This part closes the drive end of a servo motor and bolts it to the machine by a 96 mm square face with an 80 mm spigot, 3 mm high, and four 7 mm holes on a 100 mm circle at 45 degrees, for M6 bolts from behind. Measured back from that face, it holds a 30 x 5 mm lip seal from 1.5 mm, a 1.7 mm wave washer and a floating 47 x 14 mm bearing from 9 mm, and meets the stator (96 mm across flats 59 mm wide) at 37.5 mm, with 3 mm pins 7 mm deep at (±45, 0) and M5 screws reaching to 15 mm at (20, 43), seen from the rear, and quarter turns. The winding fills a ring 56 to 82.4 mm across from 18.5 mm back; the bearing brings 654 N, the motor 10 N m, coolant splashes the outside, and 20,000 are needed a year.

At 20,000 a year a die casting in A380 gives the hub, ribs and bolt channels in one shot, and only seats and joints are turned. A 3.5 mm floor carries the bearing hub, 53 mm across, and six ribs spread the 654 N to the outer wall. The ribs stop at 16 mm and the hub narrows toward its end, so both clear the winding.

The M5 screws thread into 8.5 mm of metal in the corners. These are cored outside the round winding room, so a wet screw hole doesn't lead into it. Eight pockets, 4 mm deep, keep the flange's walls even and leave a pad round each bolt.

The hub's face is cut back 1.5 mm with the seal, clear of anything mounted up to the flange plane. The spigot is held within 0.04 mm of the bearing seat, because that sets how true the shaft runs to the machine.

CAD program (FreeCAD, mm):

```python
"""Front shield."""

import math
import FreeCAD as App
import Part
from FreeCAD import Vector

BODY = 96  # across the flats
FLAT = 59  # width of a flat, between two corner channels
STATOR_AT = 37.5
FRONT_CHANNEL_R = 6
BEVEL = 1.5  # on the long edges of front shield and stator
EDGE_R = 1.5  # on the corners of the flange's outline
SEAM = 0.4  # chamfer at each joint
TIE = (20, 43)  # place of a tie screw; each set of screws repeats by quarter turns
DOWEL = (45, 0)
DOWEL_D = 3
DOWEL_SET = 7
STOCK = 0.5  # on machined faces
DRAFT, DEEP_DRAFT, CORE_DRAFT, BOSS_DRAFT = 0.5, 1, 1.5, 3
CAST_R = 1.5
LEAD_IN = 0.5
RIB = 2.2
ROOM_D, RIB_TO = 84.4, 42.5  # the round room in each casting
CORNER_RING_R, CORNER_WALL, CORNER_R = 44, 1.5, 3.3  # each corner is cored outside the sealed room
CORED_HOLE_STOCK = 0.25
TAP_DRILL = {2.5: 2.05, 3: 2.5, 4: 3.3, 5: 4.2, 6: 5, 10: 9, 16: 14.5}
DOWEL_DRILL, DOWEL_DRILLED = 2.85, 8.5
FLANGE_T, FLANGE_CORNERS = 9.5, 121
SPIGOT_D, SPIGOT_H = 80, 3
BOLT_CIRCLE, BOLT_HOLE = 100, 7
FLANGE_ROOT_R = 0.8  # leaves a flat seat of 10 for the head of an ISO 4762 M6
FACE_RECESS, FACE_RECESS_AT = (42, 73), 2.5  # ring inside the spigot
FACE_POCKET_AT, SPIGOT_LAND, BOLT_PAD = 4, 2.5, 11  # eight pockets beside the bolts' pads
TIE_THREAD_FROM, TIE_THREAD_AT, FRONT_CORNER_WALL = 15.5, 24, 2
FRONT_BEARING = (20, 47, 14, 28.6, 8)  # 6204: bore, outside, width, over the inner ring, ball
FRONT_BEARING_AT = 9
WAVE = (39.5, 46.5, 0.5, 1.7)  # bore, outside, strip, fitted height; free height 3.3: 70 N of preload, 55 to 85 N as the stack's length strays
WAVE_AT = FRONT_BEARING_AT - WAVE[3]
FRONT_WALL_AT, FRONT_RIB_AT, FRONT_RIB_ANGLE, FRONT_HUB_AT, FRONT_HUB_D = 6, 16, 90, 21.5, 53
HUB_NOSE_D, HUB_NOSE_AT = 50, 17.5  # the hub narrows, to stay 3 mm from the winding head
SEAL_OD, SEAL_W, SEAL_AT, SEAL_STOP_D = 30, 5, 1.5, 28.4  # behind the shaft's shoulder, so that a hub on the shaft end clears seal and shield
ORIGIN, AXIS = Vector(0, 0, 0), Vector(0, 0, 1)


def tan(angle):
    return math.tan(math.radians(angle))


def polar(radius, angle):
    return radius * math.cos(math.radians(angle)), radius * math.sin(math.radians(angle))


def around(point, count=4):
    """A point and its copies at even turns about the axis."""
    return [polar(math.hypot(*point), math.degrees(math.atan2(point[1], point[0])) + 360 * k / count) for k in range(count)]


def turns(shape, count=4, first=0):
    """Copies of a shape at even turns about the axis."""
    return [shape.rotated(ORIGIN, AXIS, first + 360 * k / count) for k in range(count)]


def edges_at(shape, z):
    return [e for e in shape.Edges if abs(e.CenterOfMass.z - z) < 1e-4]


def section(points, rounded=(), radius=CAST_R):
    """Half section through (radius, z) points, revolved about Z; the corners listed by index are rounded."""
    corners = [Vector(0, r, z) for r, z in points]
    count = len(corners)
    arcs, ends = [], []
    for k, corner in enumerate(corners):
        if k in rounded:
            back = (corners[k - 1] - corner).normalize()
            ahead = (corners[(k + 1) % count] - corner).normalize()
            half = back.getAngle(ahead) / 2
            reach = radius / math.tan(half)
            middle = corner + (back + ahead).normalize() * (radius / math.sin(half) - radius)
            ends.append((corner + back * reach, corner + ahead * reach))
            arcs.append(Part.Arc(ends[-1][0], middle, ends[-1][1]).toShape())
        else:
            ends.append((corner, corner))
            arcs.append(None)
    edges = []
    for k in range(count):
        if arcs[k]:
            edges.append(arcs[k])
        edges.append(Part.LineSegment(ends[k][1], ends[(k + 1) % count][0]).toShape())
    return Part.Face(Part.Wire(edges)).revolve(ORIGIN, AXIS, 360)


def blind_hole(d, depth, drill, drilled):
    """A tapped or reamed hole below z = 0, with its drill's run-on and point."""
    return section([(0, 0), (d / 2, 0), (d / 2, -depth), (drill / 2, -depth), (drill / 2, -drilled), (0, -drilled - drill / 2 / tan(59))])


def outline(centres, bends, radius, z):
    """A wire at z, clockwise round the centres of its rounded corners.

    The side after each corner is straight (0) or an arc about the axis, bulging (1) or hollow (-1).
    """
    up = Vector(0, 0, z)
    centres = [Vector(x, y, 0) for x, y in centres]
    count = len(centres)
    normals = []
    for k, a in enumerate(centres):
        b = centres[(k + 1) % count]
        if bends[k]:
            normals.append((a * (bends[k] / a.Length), b * (bends[k] / b.Length)))
        else:
            normal = Vector(a.y - b.y, b.x - a.x, 0).normalize()
            normals.append((normal, normal))
    edges = []
    for k, (first, last) in enumerate(normals):
        b = centres[(k + 1) % count]
        p, q = centres[k] + first * radius, b + last * radius
        if bends[k]:
            middle = (p + q).normalize() * p.Length
            edges.append(Part.Arc(p + up, middle + up, q + up).toShape())
        else:
            edges.append(Part.LineSegment(p + up, q + up).toShape())
        after = normals[(k + 1) % count][0]
        middle = b + (last + after).normalize() * radius
        edges.append(Part.Arc(q + up, middle + up, b + after * radius + up).toShape())
    return Part.Wire(edges)


def drafted(centres, bends, radius, start, end, angle):
    """A body or core that narrows from start to end."""
    end_radius = radius - abs(end - start) * tan(angle)
    return Part.makeLoft([outline(centres, bends, radius, start), outline(centres, bends, end_radius, end)], True, True)


def boss(d, height):
    """A round boss on z = 0, d across at its top, with a rounded root."""
    root = d / 2 + height * tan(BOSS_DRAFT)
    return section([(0, -1), (root + 1.1, -1), (root + 1.1, 0), (root, 0), (d / 2, height), (0, height)], [3], 1)


def rib(start, end, height):
    """A drafted rib on z = 0, along x."""
    top = RIB / 2
    foot = top + height * tan(BOSS_DRAFT)
    profile = Part.makePolygon([Vector(start, -foot, 0), Vector(start, foot, 0), Vector(start, top, height), Vector(start, -top, height), Vector(start, -foot, 0)])
    return Part.Face(profile).extrude(Vector(end - start, 0, 0))


BOLTS = around(polar(BOLT_CIRCLE / 2, 45))
TIES = around(TIE)
DOWELS = around(DOWEL, 2)
SPARE_TIES = around((-TIE[0], TIE[1]))


def corner_cores(screws, start, end, wall=CORNER_WALL):
    """A three-sided core in the corner of each of the screws."""
    ring = CORNER_RING_R + CORNER_R
    top = BODY / 2 - wall - CORNER_R
    side = FLAT / 2 - wall - CORNER_R
    tip = (math.sqrt(ring ** 2 - top ** 2), top)
    centres = [tip, (side, top), (side, math.sqrt(ring ** 2 - side ** 2))]
    core = drafted(centres, [0, 0, -1], CORNER_R, start, end, DEEP_DRAFT)
    core = core.makeFillet(CAST_R / 2, edges_at(core, end))
    if screws[0][0] < 0:
        core = core.mirror(ORIGIN, Vector(1, 0, 0))
    return turns(core)


def core_pins(points, drill, start, end):
    """Tapered pins that core holes for a drill to size."""
    root = drill / 2 - CORED_HOLE_STOCK
    height = end - start
    angle = CORE_DRAFT if height < 3 * drill else DEEP_DRAFT
    return [Part.makeCone(root, root - height * tan(angle), height, Vector(x, y, start)) for x, y in points]


def flange(start, end):
    """The drafted block: a square with its corners cut by a circle."""
    a = BODY / 2 - EDGE_R
    b = math.sqrt((FLANGE_CORNERS / 2 - EDGE_R) ** 2 - a ** 2)
    centres = [(-b, a), (b, a), (a, b), (a, -b), (b, -a), (-b, -a), (-a, -b), (-a, b)]
    return drafted(centres, [0, 1] * 4, EDGE_R, start, end, DRAFT)


def face_pockets():
    """Cores that keep the flange's walls even; a pad stays round each bolt."""
    left = FLAT / 6 + CAST_R
    top = BODY / 2 - CORNER_WALL - CAST_R
    ring = SPIGOT_D / 2 + SPIGOT_LAND + CAST_R
    pad = BOLT_PAD / 2 + CAST_R
    along = math.sqrt(ring ** 2 - pad ** 2)
    centres = [
        (left, math.sqrt(ring ** 2 - left ** 2)),
        (left, top),
        (top - pad * math.sqrt(2), top),
        ((along - pad) / math.sqrt(2), (along + pad) / math.sqrt(2)),
    ]
    core = drafted(centres, [0, 0, 0, -1], CAST_R, -STOCK, FACE_POCKET_AT, DEEP_DRAFT)
    return turns(core) + turns(core.mirror(ORIGIN, Vector(1, 0, 0)))


def joint_edge(part):
    """The outer edge of the flange face, at z = 0."""
    faces = [f for f in part.Faces if abs(f.BoundBox.ZMin) < 0.01 and abs(f.BoundBox.ZMax) < 0.01]
    return max(faces, key=lambda f: f.Area).OuterWire.Edges


def front_face_cores():
    return face_pockets() + core_pins(BOLTS, BOLT_HOLE, -STOCK, FLANGE_T) + corner_cores(TIES, -STOCK, TIE_THREAD_FROM) + core_pins(TIES, TAP_DRILL[5], TIE_THREAD_FROM, TIE_THREAD_AT)


def corner_channel(end):
    """The channel in a corner, with the bevels on its long edges."""
    near = FLAT / 2 + FRONT_CHANNEL_R
    far = FLAT / 2 + BODY / 3 - FRONT_CHANNEL_R
    channel = drafted([(near, near), (near, far), (far, far), (far, near)], [0] * 4, FRONT_CHANNEL_R, FLANGE_T, end, -DRAFT)
    channel = channel.makeFillet(FLANGE_ROOT_R, edges_at(channel, FLANGE_T))
    start = FLANGE_T + CAST_R
    wide = BEVEL + (end - start) * tan(DRAFT) * math.sqrt(2)
    bevels = []
    for x, y in ((FLAT / 2, BODY / 2), (BODY / 2, FLAT / 2)):
        squares = [
            Part.makePolygon([Vector(x + r, y, z), Vector(x, y + r, z), Vector(x - r, y, z), Vector(x, y - r, z), Vector(x + r, y, z)])
            for r, z in ((BEVEL, start), (wide, end))
        ]
        bevels.append(Part.makeLoft(squares, True, True))
    return channel.fuse(bevels).removeSplitter()


def front_shield_casting():
    end, hub, nose, lean = STATOR_AT + STOCK, FRONT_HUB_AT + STOCK, -SPIGOT_H - STOCK, tan(BOSS_DRAFT)
    casting = flange(-STOCK, end).cut(turns(corner_channel(end + 1))).removeSplitter()
    casting = casting.makeChamfer(SEAM + STOCK, edges_at(casting, end))
    # Spigot, and the recess inside it round the seal's hub
    casting = casting.fuse(section([(0, nose), (SPIGOT_D / 2 + STOCK, nose), (SPIGOT_D / 2 + STOCK - nose * lean, 0), (0, 0)])).removeSplitter()
    inner, outer, slope = FACE_RECESS[0] / 2, FACE_RECESS[1] / 2, (FACE_RECESS_AT - nose) * tan(5)
    casting = casting.cut(section([(0, nose), (outer + slope, nose), (outer, FACE_RECESS_AT), (inner, FACE_RECESS_AT), (inner - slope, SEAL_AT - STOCK), (0, SEAL_AT - STOCK)], [2, 3]))
    # Winding room, bearing hub and ribs
    room_floor_r = ROOM_D / 2 - (end - FRONT_WALL_AT) * tan(CORE_DRAFT)
    casting = casting.cut(section([(0, end), (ROOM_D / 2, end), (room_floor_r, FRONT_WALL_AT), (0, FRONT_WALL_AT)], [2]))
    casting = casting.cut(corner_cores(TIES, end, TIE_THREAD_AT, FRONT_CORNER_WALL) + corner_cores(SPARE_TIES, end, 2 * FACE_POCKET_AT, FRONT_CORNER_WALL) + front_face_cores()).removeSplitter()
    wall = Vector(0, 0, FRONT_WALL_AT)
    hub_boss = boss(FRONT_HUB_D, HUB_NOSE_AT - FRONT_WALL_AT).translated(wall)
    ribs = turns(rib(FRONT_HUB_D / 2 - 1, RIB_TO, FRONT_RIB_AT - FRONT_WALL_AT).translated(wall), 6, FRONT_RIB_ANGLE)
    hub_nose = Part.makeCone(FRONT_HUB_D / 2, HUB_NOSE_D / 2, hub - HUB_NOSE_AT, Vector(0, 0, HUB_NOSE_AT))
    casting = casting.fuse([hub_boss, hub_nose] + ribs).removeSplitter()
    # Cored bore
    seal, stop, seat = SEAL_OD / 2 - 0.3, SEAL_STOP_D / 2 - STOCK, FRONT_BEARING[1] / 2 - 0.3
    bore = section([(0, nose), (seal, nose), (seal - 0.3, SEAL_AT + SEAL_W - STOCK), (stop - 0.2, SEAL_AT + SEAL_W - STOCK), (stop, WAVE_AT + STOCK),
                    (seat - 0.5, WAVE_AT + STOCK), (seat, hub), (0, hub)])
    return casting.cut(bore).removeSplitter()


FRONT_SEAT = [(FRONT_BEARING[1] / 2 + LEAD_IN, FRONT_HUB_AT), (FRONT_BEARING[1] / 2, FRONT_HUB_AT - LEAD_IN), (FRONT_BEARING[1] / 2, WAVE_AT), (SEAL_STOP_D / 2, WAVE_AT)]
SEAL_SEAT = [(SEAL_OD / 2 + 0.3, SEAL_AT), (SEAL_OD / 2, SEAL_AT + 0.8), (SEAL_OD / 2, SEAL_AT + SEAL_W), (SEAL_STOP_D / 2, SEAL_AT + SEAL_W)]
SPIGOT = [(SPIGOT_D / 2 - LEAD_IN, -SPIGOT_H), (SPIGOT_D / 2, LEAD_IN - SPIGOT_H), (SPIGOT_D / 2, 0)]

shield = front_shield_casting()
# Turned: flange face, spigot, seal seat, bearing seat, hub face and stator joint
shield = shield.cut(section([(0, -5), (BODY, -5), (BODY, 0), *SPIGOT[::-1], (FACE_RECESS[0] / 2, -SPIGOT_H), (FACE_RECESS[0] / 2, SEAL_AT), *SEAL_SEAT, *FRONT_SEAT[::-1], (FRONT_HUB_D / 2, FRONT_HUB_AT),
                             (FRONT_HUB_D / 2, STATOR_AT), (BODY, STATOR_AT), (BODY, STATOR_AT + 1), (0, STATOR_AT + 1)])).removeSplitter()
shield = shield.makeChamfer(SEAM, joint_edge(shield))
holes = [Part.makeCylinder(BOLT_HOLE / 2, FLANGE_T + 1, Vector(x, y, 0)) for x, y in BOLTS]
holes += [Part.makeCylinder(5 / 2, TIE_THREAD_AT + 1, Vector(x, y, 0)) for x, y in TIES]  # M5, through
holes += [blind_hole(DOWEL_D, DOWEL_SET, DOWEL_DRILL, DOWEL_DRILLED).translated(Vector(x, y, STATOR_AT)) for x, y in DOWELS]

result = shield.cut(holes).removeSplitter()
Part.show(result)
```
